This pin holds a pair of jaws in the forked nose of an air cutter, and is taken out on site whenever the jaws are changed. Datum: the outer face of the cheek on the head's side.
- The cheeks are aluminium, with outer faces 33 mm apart and 5 mm holes. The slot between them is 17.1 mm wide and the jaws in it are 17 mm thick.
- The jaws' hollow pivot has a 5 mm bore.
- An M4 self-locking nut, 5 mm high, goes on the far side over a washer 0.8 mm thick with a 4.3 mm hole. It is tightened to 1.5 N m.
- However tight the nut, the jaws must swing freely.
- The jaws pull forwards with 1,180 N.
- A screwdriver must hold the pin.
- 1,500 a year, plus spares.

With only 0.1 mm between jaws and slot, a nut that pulled on the cheeks would close the fork and jam the jaws. So the nut pulls on the pin itself. The 4.95 mm shank is 33.2 mm long, which puts its shoulder 0.2 mm outside the far cheek. The washer locks against that shoulder, and the pin floats by 0.2 mm.

Beyond the shoulder a 3 mm neck, 1.2 mm long, gives the thread somewhere to end. The M4 thread stands 1.4 mm out of the nut, so the locking ring is fully engaged. At 1.5 N m the nut pulls with about 1,900 N (friction factor 0.2), or 1,900 / 7.07 = 270 MPa in the neck. With grease on the thread (0.12) it pulls with about 3,100 N, or 440 MPa. The neck is also twisted, by 1.5 N m at the very most, which is 283 MPa in shear. Together that makes √(440² + 3 × 283²), about 660 MPa, against a yield point of about 900 MPa.

The jaws' pull is shared by two sections of 19 mm², about 31 MPa in shear. Bending governs: with jaws 17 mm thick between cheeks of 7.95 mm, the moment is 1,180 × (17 + 2 × 7.95) / 8 = 4,850 N mm. Over a section modulus of 11.9 mm³ that gives about 410 MPa, less than half the yield point.

The head is 9 mm wide and 3.5 mm high, with a cross recess 2 mm deep. The pin is turned from quenched and tempered 42CrMo4 and blackened; annealed bar is too soft for these stresses.

CAD program (CadQuery, mm):

```python
"""Pivot pin 56."""

import cadquery as cq

FIT = 0.05  # off a shaft that turns or is pinched
LEAD = 0.5  # lead-in chamfers
PIN_D, PIN_THREAD, PIN_NECK_D, PIN_NECK_L = 5, 4, 3, 1.2
PIN_FLOAT = 0.2  # the nut is run tight against the pin's shoulder, which stands so far out of the cheek that the slot is never drawn shut
PIN_HEAD_D, PIN_HEAD_H = 9, 3.5
CROSS_L, CROSS_W, CROSS_DEPTH = 5.5, 1.2, 2
NUT_H = 5
cheeks, pin_proud = 33, 1.4
WASHER_H = 0.8  # ISO 7089 M4

washer_z = cheeks / 2 + PIN_FLOAT
nut_z = washer_z + WASHER_H
shank_l = cheeks / 2 + washer_z
pin_l = round(cheeks / 2 + nut_z + NUT_H + pin_proud, 1)

# The pivot pin from its tip up, as (radius, z); z = 0 is under the head.
thread, neck, shank, head = PIN_THREAD / 2, PIN_NECK_D / 2, (PIN_D - FIT) / 2, PIN_HEAD_D / 2
pin_outline = [
    (thread - LEAD, -pin_l), (thread, LEAD - pin_l), (thread, -shank_l - PIN_NECK_L), (neck, -shank_l - PIN_NECK_L), (neck, -shank_l),
    (shank, -shank_l), (shank, 0), (head, 0), (head, PIN_HEAD_H - LEAD), (head - LEAD, PIN_HEAD_H),
]

pin = (
    cq.Workplane("XZ")
    .polyline([(0, -pin_l), *pin_outline, (0, PIN_HEAD_H)])
    .close()
    .revolve(360, (0, 0, 0), (0, 1, 0))
)

# Cross recess, with a flat floor
for angle in (0, 90):
    slot = (
        cq.Workplane("XY", origin=(0, 0, PIN_HEAD_H))
        .slot2D(CROSS_L, CROSS_W, angle)
        .extrude(-CROSS_DEPTH)
    )
    pin = pin.cut(slot)

result = pin
```
